A thin elastic tape closes the slot in the side of our robot's arm. It is an endless loop, 22 mm wide and 0.5 mm thick, and moves with the carriage at up to 1.5 m/s. Design the roller that turns it at each end of the arm.

The axle is a fixed shoulder screw, 5 mm in diameter and 25 mm long under its 9 mm head. From the seat at the shoulder's foot, the tape's edges lie at 1.5 and 23.5 mm. The tape's inner face has to run 6 mm beside the axle's centre line, where the carriage clamps it. A wall stands 8 mm from that centre line.

The stretched tape pulls with roughly 10 N. Nobody will oil this place, and dust gets in. Two per robot make 300 a year.

The tape's two runs load the 5 mm axle with 20 N, a pressure below 0.2 MPa, and at about 2,300 rpm the bore slides at 0.6 m/s. Acetal runs dry on steel at that duty, so the roller is its own bearing and needs no balls or oil. At 300 a year I turn it from bar.

The barrel is 12 mm across, which puts the tape 6 mm from the centre line. A flange 1 mm thick and 15 mm across at each end keeps the tape from climbing off, and stays 0.5 mm from the wall. Between the flanges are 22.6 mm for the 22 mm tape.

The roller is 24.6 mm long on a 25 mm shoulder, so the screw can be tightened fully and leaves 0.4 mm of end play. The bore is 5.2 mm, loose enough to keep turning with some dust in it.

The part in CadQuery (millimetres):

```python
"""Y seal roller."""

import cadquery as cq

FLANGE_T = 1
ROLLER_D = 12
ROLLER_FLANGE = 15
ROLLER_BORE = 5.2
ROLLER_PLAY = 0.4
Y_ROLLER_L = 25


def seal_roller(axle_l):
    """The flanges guide the tape."""
    length = axle_l - ROLLER_PLAY
    return (
        cq.Workplane("XY")
        .circle(ROLLER_FLANGE / 2)
        .extrude(FLANGE_T)
        .faces(">Z")
        .workplane()
        .circle(ROLLER_D / 2)
        .extrude(length - 2 * FLANGE_T)
        .faces(">Z")
        .workplane()
        .circle(ROLLER_FLANGE / 2)
        .extrude(FLANGE_T)
        .faces(">Z")
        .workplane()
        .hole(ROLLER_BORE)
    )


def make_y_seal_roller():
    return seal_roller(Y_ROLLER_L)


result = make_y_seal_roller()
```
